Rear half of a drone's tilting camera housing, 60,000 a year. It shows from behind and must match the painted front half. Origin on the tilt axis, at mid-width; y rearward, z up with the camera level, mm.
- Front half: meets it in the plane y = 0 and is glued there. Outline 22 x 13, corners rounded 3.4, wall 1.1.
- Pivots: a 5 mm stub enters each side on the tilt axis.
- Servo to be held, and glued in: x = -8.5 to 7, z = ±3.1, rearmost face y = 10.4. It turns the camera with up to 20 mN m.
- Leads: three servo wires with a plug 4.1 wide and 1.35 thick, and one flat cable, all leaving rearward above the servo's middle.
- The bracket's cheeks stand 22.5 apart. With the camera looking down, a plate lies 16.6 behind the axis, and the leads must bend in between.

The leads need as much room behind the housing as I can leave, so the shell closes right behind the servo. It is 11.6 mm deep, with its inner face 0.1 mm off the servo, and about 5 mm remain to the plate.

It is an ABS cup with a 1.1 mm wall, moulded along the lens axis and painted. The sides draw in slightly toward the back, and the rear edge is bevelled.

Four ribs set the servo from above and below, two on each side, and take its reaction into the shell. They clear it by up to 0.1 mm toward the joint, so it is the glue that holds it fast. Each ends in a tongue that enters the front half by 1.5 mm, so the halves line up in height by themselves. The tongues don't set them sideways: a nest must hold the flanks flush while the glue sets.

The ribs are 0.7 mm thick at the back wall, about 0.6 of the wall's 1.1 mm, and draw in to 0.48 mm at the joint; their tongues are 0.45 mm. Ribs of 1.5 mm, about 1.4 times the wall, would leave sink marks in the painted faces.

The pivot bore is 5.2 mm, and half of it lies in this piece. Because the joint runs through the tilt axis, each half-bore is open to the draw and needs no slide. A window of 8.2 x 3 mm passes the plug and the flat cable.

CAD program (CadQuery, mm):

```python
"""Camera back."""

import cadquery as cq

WALL = 1.1
CAMERA_HALF = 11
CAMERA_H = 6.5
CAMERA_Y = (-9, 11.6)
TRUNNION_D = 5
LEAD_WINDOW = (4.1, 1.7, 4.7)


def oblong(width, height, r):
    return cq.Sketch().rect(width, height).vertices().fillet(r).reset()


def block(width, height, r, *levels):
    """A solid through one outline at several levels (height, offset); heights run toward the nose."""
    sections = [
        oblong(width + 2 * grow, height + 2 * grow, r + grow).moved(cq.Location((0, 0, z)))
        for z, grow in levels
    ]
    return cq.Workplane("XZ").placeSketch(*sections).loft(ruled=True)


back = CAMERA_Y[1]
camera_outline = (2 * CAMERA_HALF, 2 * CAMERA_H, 3.4)
housing = block(*camera_outline, (0, 0), (2 - back, -0.15), (0.6 - back, -0.5), (-back, -1.1))
housing = housing.cut(
    block(*camera_outline, (1, -WALL), (2.2 - back, -0.15 - WALL), (WALL - back, -0.5 - WALL))
)

# ribs that hold the servo and enter the front half, thin so that the painted faces don't sink, and the leads' window
rib = block(0.7, 2.6, 0.2, (0.6 - back, 0), (0, -0.01 * (back - 0.6)))
tongue = cq.Workplane("XY").box(0.45, 1.6, 1.9)
for x in (-5.5, 5):
    for s in (-1, 1):
        housing = housing.union(rib.translate((x, 0, s * 4.4)))
        housing = housing.union(tongue.translate((x, -0.7, s * 4.35)))

trunnion_bore = cq.Workplane("YZ").circle((TRUNNION_D + 0.2) / 2).extrude(15, both=True)
half, low, high = LEAD_WINDOW
window = (
    cq.Workplane("XZ", origin=(0, 9, (low + high) / 2))
    .placeSketch(oblong(2 * half, high - low, 0.5))
    .extrude(-5)
)
housing = housing.cut(trunnion_bore).cut(window)

result = housing
```
